- Five of these hold two round plates 65 mm apart in the forearm drive of a robotic hand. They also keep the plates in line, since lead screws and guide rods span the gap.
- Position: on a 41 mm radius, 72° apart.
- Both plates have reamed 5 mm seats, 1.8 mm deep.
- Lower end: an M3 stud stands 6 mm out of the plate's face. Upper end: an M3 screw comes 7 mm through the plate.
- The column must be tightened on its stud by hand, before the upper plate goes on.
- Load: 70 N sideways on the hand, 160 mm above the lower plate. Per column that is about 14 N sideways and 110 N along it.
- Need: 50 a year.

A round pillar turned from 6061 bar gives length, shoulders and spigots on one axis, which is what alignment needs.

The body is 7 mm across and 65 mm between shoulders. A 4.98 mm spigot at each end slips into the 5 mm seat. It is 1.5 mm long, so it stops short of the seat's 1.8 mm floor and the shoulder takes the load. Both ends are tapped M3 to 8 mm past the shoulder, enough for the 7 mm screw. About 1 mm of wall remains round the thread in the spigot.

Sideways load bends the ends most: 14 × 32.5 = 455 N mm on a 7 mm section with a 3 mm hole is about 14 MPa.

A smooth round bar can't be gripped well with a spanner, so a 2.5 mm cross hole takes a tommy bar. It sits at mid-length, where that bending is zero.

The model, in build123d:

```python
"""Upper column."""

from build123d import *

SLIP = 0.02  # what is located but must come off by hand
LEAD_IN = 0.3
COLUMN_D = 7
UPPER_L = 65
END_TAP = 8
TOMMY_HOLE = 2.5
SPIGOT_D = 5
SPIGOT_L = 1.5


def outline(plane, corners):
    """A closed outline; a corner with a third number is rounded to that radius."""
    area = sum(a[0] * b[1] - a[1] * b[0] for a, b in zip(corners, [*corners[1:], corners[0]]))
    with BuildSketch(plane) as sketch:
        Polygon(*[c[:2] for c in corners[::1 if area > 0 else -1]], align=None)
        for x, y, radius in (c for c in corners if len(c) > 2 and c[2]):
            fillet(sketch.vertices().sort_by_distance((x, y, 0))[0], radius)
    return sketch.sketch


def discs(plane, d, centres=((0, 0),)):
    with BuildSketch(plane) as sketch:
        with Locations(*centres):
            Circle(d / 2)
    return sketch.sketch


def turned(profile):
    """Revolves corners (radius, z) about z."""
    revolve(outline(Plane.XZ, profile), Axis.Z)


def cut(sketch, depth, both=False):
    extrude(sketch, amount=depth, both=both, mode=Mode.SUBTRACT)


def hole(at, along, d, depth, lead_in=0):
    """A hole from the point at, with a chamfer at its mouth."""
    mouth = Plane(at, z_dir=along)
    cut(discs(mouth, d), depth)
    if lead_in:
        with Locations(mouth):
            Cone(d / 2 + lead_in, d / 2, lead_in, align=(Align.CENTER, Align.CENTER, Align.MIN), mode=Mode.SUBTRACT)


def pillar_end(spigot):
    """Corners (radius, how far past the pillar's shoulder) from its end face to its side."""
    r, pilot = COLUMN_D / 2, (SPIGOT_D - SLIP) / 2
    return [(pilot - LEAD_IN, spigot), (pilot, spigot - LEAD_IN), (pilot, 0)] * bool(spigot) + [(r - LEAD_IN, 0), (r, -LEAD_IN)]


def pillar(length, spigot=0):
    """A round pillar, tapped M3 at both ends."""
    end = pillar_end(spigot)
    with BuildPart() as part:
        turned([(0, -spigot), *[(r, -z) for r, z in end], *[(r, length + z) for r, z in end[::-1]], (0, length + spigot)])
        hole((0, 0, length + spigot), (0, 0, -1), 3, END_TAP + spigot)
        hole((0, 0, -spigot), (0, 0, 1), 3, END_TAP + spigot)
    return part.part


with BuildPart() as part:
    add(pillar(UPPER_L, SPIGOT_L))
    hole((COLUMN_D / 2, 0, UPPER_L / 2), (-1, 0, 0), TOMMY_HOLE, COLUMN_D)

result = part.part
```
